When a rover's camera mast is folded for launch, its head lies on two supports on the deck. This is the plainer of the two, which only has to hold up one end. The head's underside is a level cylinder, 100 mm in diameter, whose lowest line is 60 mm above the deck and passes straight over a 40 mm hole in the 12 mm thick deck. About half the head's 8 kg rests here on Earth, and the head must lift off freely when the mast rises. Dust must not get in through the hole. One is made each year.

The hole in the deck can locate the part, so it has a plug 39.9 mm across and 12 mm long that fills the hole and ends flush inside. A flange 72 mm across and 6 mm thick stands on the deck and gives area for bonding, with no screws to reach from within.

Above the flange the outside tapers to a rim 56 mm across at exactly 60 mm. The cylinder touches this rim at two places about 52 mm apart along its length, so it cannot rock on a single point, and nothing hooks over it when the mast rises.

The load is only about 40 N at a standstill, but launch multiplies it: at an assumed 20 g it is about 800 N, on two 4 mm lengths of rim. Under the 100 mm aluminium cylinder that makes a contact pressure of about 160 MPa, and 6061-T6 yields at about 275 MPa. So the cone can be hollow down to 20 mm above the deck, with a 4 mm rim. The 20 g must still be checked against the launcher's own figure. The solid floor keeps dust out. It is a simple turning job in 6061-T6.

The part in FreeCAD (millimetres):

```python
"""Head rest. Cone on whose rim the other end of the head's drum lies."""

import FreeCAD as App
import Part
from FreeCAD import Vector

DECK = 930
PANEL = 12
FOLD_Z = 1040
HEAD_D = 100
REST_H = FOLD_Z - HEAD_D / 2 - DECK


def half_section(*rows):
    """Half the section of a round piece about Z; each corner is (diameter, z) or (diameter, z, chamfer)."""
    spots, line = [Vector(r[0] / 2, 0, r[1]) for r in rows], []
    for k, (row, p) in enumerate(zip(rows, spots)):
        line += [p + (q - p).normalize() * row[2] for q in (spots[k - 1], spots[(k + 1) % len(rows)])] if row[2:] else [p]
    return Part.Face(Part.makePolygon(line + line[:1]))


section = half_section((0, -PANEL), (39.9, -PANEL, 1), (39.9, 0), (72, 0, 0.5), (72, 6), (56, REST_H), (48, REST_H), (44, 20), (0, 20))

result = section.revolve(Vector(0, 0, 0), Vector(0, 0, 1), 360)
Part.show(result)
```
